Please design the open box that a picking robot fills and a worker lifts off. It sits on a flat deck, inside a frame of guide bars 15 mm high that measures 546 x 280 mm inside. Round the outside of its top edge goes a welded rim of 12 mm square steel tube with a 1 mm wall, as a handhold.

A 10 mm foam liner covers the floor, and above it there should be room for at least 17 litres. The robot's hand is 223 mm from wrist to fingertip and has to lay fruit on the bottom without the wrist dipping below the rim. The deck under it may carry goods of 75 kg, stacked in the box. Juice, rain and rough handling are normal. Two go on each robot, so 100 a year.

The rim is thin steel tube, so a steel box welds to it directly. I cut the blank by laser from 1.5 mm S235 and fold up four sides; only the corners are welded. Paint keeps juice and rain off.

It measures 542 x 276 mm outside, which leaves 2 mm to the guides on every side, so it drops in without aiming. The sides are 141 mm high. Less floor and liner, the depth is 129.5 mm, and the room inside is 539 x 273 x 129.5 mm, or 19 litres. A hand with its fingertips on the bottom still has its wrist about 93 mm above the rim.

The floor lies flat on the deck, so 75 kg doesn't bend it. The bare box weighs 4.5 kg. Aluminium would be lighter, but the steel rim couldn't be welded to it.

The part in build123d (millimetres):

```python
"""Fruit box."""

import math
from build123d import *

def both(size, middle=0):
    return middle - size, middle + size


SKIN_T = 2
SKIRT_Z = 622
BOX = (542, 276, 141)
BOX_T = 1.5


def folded(facets, inside, thickness=SKIN_T):
    """Sheet metal behind the given outer facets. Each is bent, at a radius of one thickness, from the first earlier facet that shares an edge; other shared edges are welded seams."""
    facets = [[Vector(p) for p in facet] for facet in facets]
    sides = [list(zip(facet, facet[1:] + facet[:1])) for facet in facets]
    faces = [Face(Wire.make_polygon(facet)) for facet in facets]
    outs = [face.normal_at() * math.copysign(1, face.normal_at().dot(face.center() - Vector(inside))) for face in faces]
    whole, bends = list(faces), {}
    for i, j in [(i, j) for j in range(len(facets)) for i in range(j)]:
        for a, b in [(a, b) for a, b in sides[j] if (a, b) in sides[i] or (b, a) in sides[i]]:
            along, half = (b - a).normalized(), math.radians(outs[i].get_angle(outs[j])) / 2
            ins = [way if whole[k].is_inside((a + b) / 2 + way) else -way for k, way in ((i, outs[i].cross(along)), (j, outs[j].cross(along)))]
            convex = outs[i].dot(ins[1]) < 0
            back = 0.4 + convex * thickness * math.tan(half) if j in bends else (1 + convex) * thickness * math.tan(half)
            bends.setdefault(j, (i, a, b, ins, back, convex, half))
            for k, way in zip((i, j), ins):
                p, q = (end + step * (0.5 if whole[k].is_inside(end + step * 3 + way * 0.01) else 20) for end, step in ((a, -along), (b, along)))
                faces[k] = (faces[k] - Face(Wire.make_polygon([p - way, q - way, q + way * back, p + way * back]))).faces().sort_by(SortBy.AREA)[-1]
    with BuildPart() as sheet:
        for j, (face, out) in enumerate(zip(faces, outs)):
            if j:
                i, a, b, ins, back, convex, half = bends[j]
                along = (b - a).normalized()
                spans = [[(Vector(v) - a).dot(along) for v in faces[k].vertices() if abs((Vector(v) - a).dot(way) - back) < 1e-4] for k, way in zip((i, j), ins)]
                p, q = (a + ins[0] * back + along * s for s in (max(map(min, spans)), min(map(max, spans))))
                centre = p - outs[i] * thickness * (2 if convex else -1)
                edge = Face(Wire.make_polygon([p, q, q - outs[i] * thickness, p - outs[i] * thickness]))
                revolve(edge, Axis(centre, (p - centre).cross(-ins[0])), math.degrees(2 * half))
            extrude(face, thickness, dir=-out)
    return sheet.part


def mirrored(*facets):
    return [[(side * x, y, z) for x, y, z in facet] for facet in facets for side in (1, -1)]


def across(*corners):
    """A facet that is symmetric about x = 0, the middle of the box."""
    return [*corners, *[(-x, y, z) for x, y, z in corners[::-1]]]


def skirt(a, b, level=SKIRT_Z):
    return [a, b, (*b[:2], level), (*a[:2], level)]


front, rear = ((BOX[0] / 2, y, 0) for y in both(BOX[1] / 2))
with BuildPart() as box:
    add(folded([across(front, rear), skirt(*across(front), BOX[2]), skirt(*across(rear), BOX[2]), *mirrored(skirt(front, rear, BOX[2]))], (0, 0, 50), BOX_T))

result = box.part
```
